- Grips a screwdriver so that it can neither turn nor lift, and lets a technician take it out with one key.
- Datum: the driver's axis; x to the right, y to the rear.
- Driver: 0.5 kg, collar 28 in diameter, standing on a separate seat plate directly below.
- Carrier plate above the rear: 30 wide, 10 thick, centred at y = 41. The gap between it and the seat plate is 12. Two M4 screws at x = ±5 and two 3 mm dowels at x = ±11.5 cross that gap.
- Two M4 bolts pass freely at x = ±23, y = 40. Round each, a spring 6.4 across presses down on the top with up to 13 N.
- The part travels up and down through a cover opening 70 wide.
- Driving torque up to 0.35 N·m.
- 300 a year.

The torque is small: 0.35 N·m at a 14 mm radius is 25 N at the collar. One screw across a slit is enough, and it spares the collar from set-screw marks.

I mill the clamp from 6061, 12 mm thick to fill the gap, and anodise it. The 28 mm bore has a 0.5 mm lead-in for the driver. A 3.4 mm slit runs from the bore to the left edge. An M4 screw crosses it 19.5 mm from the axis, which leaves 3.2 mm of metal beside the bore. Its head is sunk 8 mm into the front, where a key reaches it.

The outline is 60 × 70 mm. Sixty leaves 7 mm from each spring bolt to the edge and 5 mm on each side in the cover's opening.

Slip-fit dowel holes place the bore under the carrier plate, and the M4 holes have clearance, so screws do not fight dowels.

The part in build123d (millimetres):

```python
"""Driver clamp."""

from build123d import *

def both(half, middle=0):
    return (middle - half, middle + half)


def grid(across, along):
    return [(a, b) for a in across for b in along]


PITCH = {3: 0.5, 4: 0.7, 5: 0.8, 6: 1.0, 8: 1.25, 10: 1.5}
CLEAR = {3: 3.4, 4: 4.5, 5: 5.5, 6: 6.6, 8: 9.0, 10: 11.0}
COUNTERBORE = {3: (6.0, 3.2), 4: (7.5, 4.2), 5: (9.5, 5.2), 6: (11.0, 6.2), 8: (14.0, 8.2)}  # for ISO 4762 heads
PRESS = 0.02
PIN = 3  # the two dowels
PIN_TIGHT, PIN_SLIP = both(PRESS, PIN)
LEAD_IN = 0.5
BLOCK_H = 28
SLIDE_T = 10
SLIDE_Y = -BLOCK_H - SLIDE_T
BIT_Y = -106
MINI_BLOCK = (34.7, 27, 13)
FLOAT_Y = SLIDE_Y - MINI_BLOCK[2]
PLATE_T = 10
PLATE_PAD = 9
PLATE_SCREWS = both(5)
PLATE_PINS = both(11.5)
GRIP_W = 60
GRIP_FRONT = 24
GRIP_T = 12
GRIP_BORE = 28
GRIP_BACK = FLOAT_Y - PLATE_PAD - BIT_Y
GRIP_SLIT, GRIP_SCREW_X = 3.4, -19.5
BOLT_X = 23
BOLT_Y = -66
WAYS = {"+x": (1, 0, 0), "-x": (-1, 0, 0), "+y": (0, 1, 0), "-y": (0, -1, 0), "+z": (0, 0, 1), "-z": (0, 0, -1)}
ADD, CUT = Mode.ADD, Mode.SUBTRACT
ORIGIN = [(0, 0)]


def on(way, level, points=ORIGIN):
    """Places on the face at that level which looks that way; a point gives the other two coordinates, in the order x, y, z."""
    k = "xyz".index(way[1])
    return [Plane((*p[:k], level, *p[k:]), x_dir=(0, 1, 0) if k == 0 else (1, 0, 0), z_dir=WAYS[way]).location for p in points]


def block(x, y, z, mode=ADD):
    with Locations((sum(x) / 2, sum(y) / 2, sum(z) / 2)):
        Box(abs(x[1] - x[0]), abs(y[1] - y[0]), abs(z[1] - z[0]), mode=mode)


def drill(places, d, depth):
    with Locations(*places):
        Cylinder(d / 2, depth, align=(Align.CENTER, Align.CENTER, Align.MAX), mode=CUT)


def tap(places, m, depth):
    """A blind thread, drilled three pitches deeper."""
    drill(places, m, depth)
    drill(places, round(m - PITCH[m] + 0.01, 1), depth + 3 * PITCH[m])


def counterbore(places, m, thickness, depth=None):
    drill(places, CLEAR[m], thickness)
    drill(places, COUNTERBORE[m][0], depth or COUNTERBORE[m][1])


def seat(places, d, depth):
    """A bore with its lead-in."""
    drill(places, d, depth)
    with Locations(*places):
        Cone(d / 2, d / 2 + LEAD_IN, LEAD_IN, align=(Align.CENTER, Align.CENTER, Align.MAX), mode=CUT)


def sweep_across(sketch, axis, span, mode):
    """Extrudes a sketch, drawn in the other two coordinates, between two levels of an axis."""
    plane = {"x": Plane.YZ.offset(span[0]), "y": Plane.XZ.offset(-span[0]), "z": Plane.XY.offset(span[0])}[axis]
    extrude(plane * sketch, span[1] - span[0], dir=WAYS["+" + axis], mode=mode)


def prism(axis, span, corners, mode=ADD):
    """An outline of corners (a, b) or (a, b, radius), extruded along an axis."""
    with BuildSketch() as sketch:
        Polygon(*[c[:2] for c in corners], align=None)
        for a, b, radius in (c for c in corners if len(c) == 3):
            fillet(sketch.vertices().sort_by_distance((a, b, 0))[0], radius)
    sweep_across(sketch.sketch, axis, span, mode)


PLATE_Y = GRIP_BACK - PLATE_T / 2


def grip_blank(thickness):
    half = GRIP_W / 2
    prism("z", (0, thickness), [(-half, -GRIP_FRONT, 6), (half, -GRIP_FRONT, 6), (half, GRIP_BACK, 2), (-half, GRIP_BACK, 2)])
    drill(on("+z", thickness, grid(PLATE_PINS, (PLATE_Y,))), PIN_SLIP, thickness)


with BuildPart() as clamp:
    grip_blank(GRIP_T)
    seat(on("+z", GRIP_T), GRIP_BORE, GRIP_T)
    block((-GRIP_W / 2, 0), both(GRIP_SLIT / 2), (0, GRIP_T), CUT)
    screw = [(GRIP_SCREW_X, GRIP_T / 2)]
    counterbore(on("-y", -GRIP_FRONT, screw), 4, GRIP_FRONT, 8)
    tap(on("-y", GRIP_SLIT / 2, screw), 4, 10)
    drill(on("+z", GRIP_T, grid(PLATE_SCREWS, (PLATE_Y,)) + grid(both(BOLT_X), (BOLT_Y - BIT_Y,))), CLEAR[4], GRIP_T)

result = clamp.part
```
